- Top platform of a small indoor walking robot. Datum: middle of the hips; x left, y back; underside z = 22.
- Pelvis below: M2 screws at (±10.5, -12), (0, 12), heads sunk under the controller.
- Controller, with solder joints beneath: 2.2 x 8 screws through its 1.6 board at (-19, -24.5), (-17.8, 23.8), (33, -19.4), (33, 8.6).
- Upper board's M3 spacers: (±41, -24), (±41, 28).
- Ranger holder: M2 at (±13, -32.7). Its plug, 10.2 x 2.5, hangs through at y = -36, two 1 mm ribs on its front.
- Adapter pedestal: 2.2 screws from below at (20, 36), (31, 36); takes 30 N down at (46, 11.5).
- Lamps, 5 mm, glued on top at (±49, -27); only their wired legs, 3.9 across, hang through.
- Battery, 24 wide, rises past the rear edge from y = 35.
- Leads pass down near both sides; largest plug 15.7 x 4.9.
- 20 a year.

Everything here meets at one level, so I print a plate in PLA, lying flat with its bosses up. It is 120 x 79.5 mm, which takes in all the mounting points.

The 6 mm thickness comes from the screws. With 2 mm bosses, which also lift the controller's solder joints, the 2.2 x 8 screws reach 6.4 mm down and still end inside the plate. The bosses are 5 mm across because of the one at (-17.8, 23.8): a header pin stands 3.56 mm from its middle, and the pin's solder joint, about 1.5 mm across, begins at 2.8 mm. A 6 mm boss would reach 3 mm, and the board would rest on that joint; 5 mm leaves 0.3 mm. The 6 mm plate also lets the pelvis screws' heads sink 2.2 mm, with 3.8 mm of plate left under them.

An 18 mm wide notch at the front lets the ranger's plug hang free. A tongue in it ends 0.3 mm behind the plug, so the ribs strike it if the plug is turned round. A 25.2 mm slot at the back clears the battery. Two 20 x 8 mm slots pass the largest plug, so finished leads can be threaded through. The front corners are rounded to 18 mm.

The part in FreeCAD (millimetres):

```python
"""Deck."""

import FreeCAD as App
import Part
from FreeCAD import Vector

PILOT, CLEAR, HEAD_ROOM = 1.7, 2.4, 4.6  # M2.2 thread-forming and M2
M3_CLEAR = 3.4
LEAD_IN = 0.5
PLAY = 0.3
DECK_Z, DECK_T = 22, 6
DECK_TOP = DECK_Z + DECK_T
DECK_X, DECK_FRONT, DECK_BACK, DECK_R = 60, -39.5, 40, 18
NOTCH_W, NOTCH_END = 18, -28
DECK_SEAT = DECK_Z + 3.8  # under the sunk M2 heads
PELVIS_SCREWS = [(-10.5, -12), (10.5, -12), (0, 12)]
RANGER_SCREWS = [(-13, -32.7), (13, -32.7)]
ADAPTER_SCREWS = [(20, 36), (31, 36)]
DECK_LAMPS = [(49, -27), (-49, -27)]
CABLE_SLOT_X, CABLE_SLOT_Y, CABLE_SLOT = 51, -11, (20, 8)  # every plug of the ranger's, the lamps' and the legs' leads passes it
PITCH = 2.54
UNO_AT = (-33, -27)
UNO_BOSS = 2
UNO_Z = DECK_TOP + UNO_BOSS
UNO_HOLES = [(UNO_AT[0] + x, UNO_AT[1] + y) for x, y in ((13.97, 2.54), (15.24, 50.8), (66.04, 7.62), (66.04, 35.56))]
SPACERS = [(x, y) for x in (-41, 41) for y in (-24, 28)]
RANGER_PIN_Y = DECK_FRONT + 3.5
PACK = (24, 63, 105)
PACK_FRONT = 35


def rods(places, d, span):
    """Round bosses or holes along z; places are in x, y."""
    return [Part.makeCylinder(d / 2, span[1] - span[0], Vector(x, y, span[0])) for x, y in places]


def both(v):
    return (-v, v)


def block(width, depth, y):
    """A block as thick as the deck, centred on x = 0, from y backwards."""
    return Part.makeBox(width, depth, DECK_T, Vector(-width / 2, y, DECK_Z))


def cable_slot(x, y):
    """A slot through the deck, long in y, centred on x, y."""
    r = CABLE_SLOT[1] / 2
    h = CABLE_SLOT[0] / 2 - r
    a, b = Vector(x + r, y - h, DECK_Z), Vector(x + r, y + h, DECK_Z)
    c, d = Vector(x - r, y + h, DECK_Z), Vector(x - r, y - h, DECK_Z)
    wire = Part.Wire([
        Part.LineSegment(a, b).toShape(),
        Part.Arc(b, Vector(x, y + h + r, DECK_Z), c).toShape(),
        Part.LineSegment(c, d).toShape(),
        Part.Arc(d, Vector(x, y - h - r, DECK_Z), a).toShape(),
    ])
    return Part.Face(wire).extrude(Vector(0, 0, DECK_T))


def upright_edges(shape, y):
    """The straight edges along z at y."""
    return [e for e in shape.Edges if e.BoundBox.ZLength > DECK_T / 2 and abs(e.CenterOfMass.y - y) < 0.01]


part = block(2 * DECK_X, DECK_BACK - DECK_FRONT, DECK_FRONT)
part = part.makeFillet(DECK_R, upright_edges(part, DECK_FRONT))
part = part.makeFillet(3, upright_edges(part, DECK_BACK))

slots = [cable_slot(x, CABLE_SLOT_Y) for x in both(CABLE_SLOT_X)]
notch = block(NOTCH_W, DECK_BACK, NOTCH_END - DECK_BACK)  # for the ranger's plug
# a tongue that the plug's ribs meet if it is turned round
tongue = block(4 * PITCH, NOTCH_W, RANGER_PIN_Y + PITCH / 2 + PLAY)
pack = block(PACK[0] + 4 * PLAY, PACK[1], PACK_FRONT - 2 * PLAY)  # for the pack
part = part.cut(slots + [notch.cut(tongue), pack]).removeSplitter()

part = part.makeChamfer(LEAD_IN, [e for e in part.Edges if e.BoundBox.ZLength < 0.01])

through = (DECK_Z, DECK_TOP)
part = part.fuse(rods(UNO_HOLES, 5, (DECK_TOP, UNO_Z)))  # clear of the nearest header pin's solder joint
part = part.cut(
    rods(UNO_HOLES, PILOT, (DECK_Z + 0.8, UNO_Z))
    + rods(PELVIS_SCREWS + RANGER_SCREWS + ADAPTER_SCREWS, CLEAR, through)
)
part = part.cut(
    rods(PELVIS_SCREWS, HEAD_ROOM, (DECK_SEAT, DECK_TOP))
    + rods(SPACERS, M3_CLEAR, through)
    + rods(DECK_LAMPS, 4, through)
)

result = part.removeSplitter()
Part.show(result)
```
